This block stands on a gantry scanner's side beam, 30 mm short of its rear end, where a ball screw is driven and held axially; 80 a year serve both sides. Taking the centre of its foot as datum, the beam's slots are 15 mm to either side, with lips 2.2 mm thick in 6063-T6, a 25 mm guide shaft sits 32 mm up and the screw 69 mm up, in a 28 × 12 mm double-row bearing that a flat tie clamps from behind against a 0.5 mm shim. Round the screw axis, tie and motor mount need M5 threads on a 47.14 mm square and, seen from behind, at 23 mm right by 5 mm down and diagonally opposite, plus 5 mm dowels at 12 mm right by 23.5 mm up and diagonally opposite; towards the bridge, and seen from it, go an M5 striker pin, 25.15 mm right and 59.9 mm up, and a reserve stop for the ball nut, whose flange reaches 24 mm from the axis. The bridge's own stop pin, an 8 mm hexagon, strikes that face of the right block 14 mm left and 94 mm up. A stalled motor can push 2.8 kN along the screw.

Everything that sets the screw's line is cut in one set-up from the rear: the shaft seat, the bearing seat and the dowel holes that place the motor mount. The block is milled from 6061-T6 bar, 60 × 60 × 100 mm, and anodised with masked seats.

The bearing seat is 28 mm across and 12.5 mm deep, which is bearing plus shim. Flush, the outer ring would be loose, so the shim is picked to leave it a few hundredths of a millimetre proud, and the tie clamps it. Behind it a 24 mm passage leaves a shoulder of 163 mm²; 2.8 kN on that is 17 MPa.

The dowel holes are reamed 8 mm deep and blind, so a pin can't wander through. M5 threads 12.5 mm deep fit round the bearing. On the bridge side an M6 thread 20 mm above the screw axis takes a stop screw that meets the nut's flange before the nut can leave its track. Four M6 threads in the foot and a side set screw fix block and shaft. A foot no longer than the block's 30 mm wouldn't hold a stalled motor: 2.8 kN at 69 mm tips the block with 193 N·m, and two screws, 15 mm from the foot's edge, would have to pull 6.4 kN each. Over 20 mm of slot lip that is at least 290 MPa in bending, and 6063-T6 yields at about 215. So the foot runs 30 mm further back, to the beam's end, as a heel 15 mm high with a second pair of M6 threads 30 mm behind the first. For the key to their screws, the beam's designer is asked to carry the 6 mm holes 15 mm from that end, now 45 mm deep from below, on into the upper slots. With levers of 45 and 15 mm the worst screw then pulls 1.9 kN against tipping, and the lips see 180 MPa at most, provided that the screws are tightened to no more than 2.3 N·m, which clamps with the same 1.9 kN. Along the slots, though, only friction would hold the foot: against 2.8 kN, at a coefficient of 0.2, the four screws would have to clamp with 3.5 kN each, which is up to 330 MPa in the lips. So the heel also has two spring pins, 6 mm thick and 14 mm long, on its middle line, through the beam's 2 mm top wall between the slots. Their holes, which the model shows, are drilled from below through the beam once the block is set, 10 mm into the heel, and then opened to 7 mm in the beam's lower wall, so that the pins pass it. They press on that wall with 117 MPa.

The model, in CadQuery:

```python
"""Rear block."""

import cadquery as cq

PITCH = {3: 0.5, 4: 0.7, 5: 0.8, 6: 1, 8: 1.25}
TAP_DRILL = {3: 2.5, 4: 3.3, 5: 4.2, 6: 5, 8: 6.8}
SIDES = (-1, 1)
BEAM = 60
SLOT_PITCH = 30
MOTOR_BOLTS = [(sx * 47.14 / 2, sy * 47.14 / 2) for sx in SIDES for sy in SIDES]
DOWEL = (5, 16)
MOUNT_PINS = [(s * 12, s * 23.5) for s in SIDES]  # the motor mount's dowels, shut in blind holes
MOUNT_BOLTS = [(s * 23, -s * 5) for s in SIDES]  # the motor mount's own screws
FIXED = (12, 28, 12)
PASSAGE = 24
SHIM = 0.5  # behind the fixed bearing, picked so that its outer ring is clamped
Y_SHAFT = 25
BUTTON = (9.1, 30, 5.15)
BLOCK = (BEAM, 30, 100)
HEEL = (BEAM, 30, 15)  # carries the foot on to the beam's end, against tipping
HEEL_Y = (BLOCK[1] + HEEL[1]) / 2  # from the block's middle to the heel's
HEEL_PIN = (6, 10)  # spring pins that keep the foot from sliding: diameter, depth in the heel
SHAFT_Z = 32
SCREW_Z = 69
CARRIAGE = (40, 90, 203)
CX = CARRIAGE[0] / 2

# each workplane looks out of the face that its holes start from
BLOCK_BOLTS = cq.Workplane(cq.Plane((0, 0, 0), (1, 0, 0), (0, 0, -1)))
BLOCK_GRUB = cq.Workplane(cq.Plane((-BLOCK[0] / 2, 0, SHAFT_Z), (0, -1, 0), (-1, 0, 0)))
BLOCK_SHAFT, BLOCK_BEARING = (
    cq.Workplane(cq.Plane((0, BLOCK[1] / 2, z), (-1, 0, 0), (0, 1, 0))) for z in (SHAFT_Z, SCREW_Z)
)
Y_STOP = cq.Workplane("XZ", origin=(0, -BLOCK[1] / 2, 89))  # keeps the nut on its ball track if the bridge's own stop pin is missing
REAR_STRIKER = cq.Workplane("XZ", origin=(CX + BUTTON[2], -BLOCK[1] / 2, SCREW_Z - BUTTON[0]))


def drill(body, face, d, depth, points=((0, 0),)):
    return body.copyWorkplane(face).pushPoints(points).hole(d, depth)


def tap(body, face, d, depth, points=((0, 0),)):
    """Cuts threaded holes; a thread's drill goes three pitches deeper."""
    body = drill(body, face, d, depth, points)
    return drill(body, face, TAP_DRILL[d], depth + 3 * PITCH[d], points)


piece = cq.Workplane("XY").box(*BLOCK, centered=(True, True, False))
piece = piece.union(cq.Workplane("XY", origin=(0, HEEL_Y, 0)).box(*HEEL, centered=(True, True, False)))

# the shaft's bore, with its grub screw, and the bolts from below
piece = drill(piece, BLOCK_SHAFT, Y_SHAFT, BLOCK[1])
piece = tap(piece, BLOCK_BOLTS, 6, 16, [(s * SLOT_PITCH / 2, y) for s in SIDES for y in (0, -HEEL_Y)])  # y points to the bridge here
piece = drill(piece, BLOCK_BOLTS, *HEEL_PIN, [(0, s * 7.5 - HEEL_Y) for s in SIDES])  # drilled through the beam once the block is set
piece = tap(piece, BLOCK_GRUB, 5, 20)

# a fixed bearing's seat, with the threads and dowels of the motor mount round it
piece = drill(piece, BLOCK_BEARING, PASSAGE, BLOCK[1])
piece = drill(piece, BLOCK_BEARING, FIXED[1], FIXED[2] + SHIM)
piece = tap(piece, BLOCK_BEARING, 5, 12.5, MOTOR_BOLTS + MOUNT_BOLTS)
piece = drill(piece, BLOCK_BEARING, DOWEL[0], DOWEL[1] / 2, MOUNT_PINS)
piece = drill(piece, BLOCK_BEARING, DOWEL[0] - 0.2, DOWEL[1] / 2 + 1, MOUNT_PINS)

# the striker and the stop on the front face
piece = tap(piece, REAR_STRIKER, 5, 10)
piece = tap(piece, Y_STOP, 6, 14)

result = piece
```
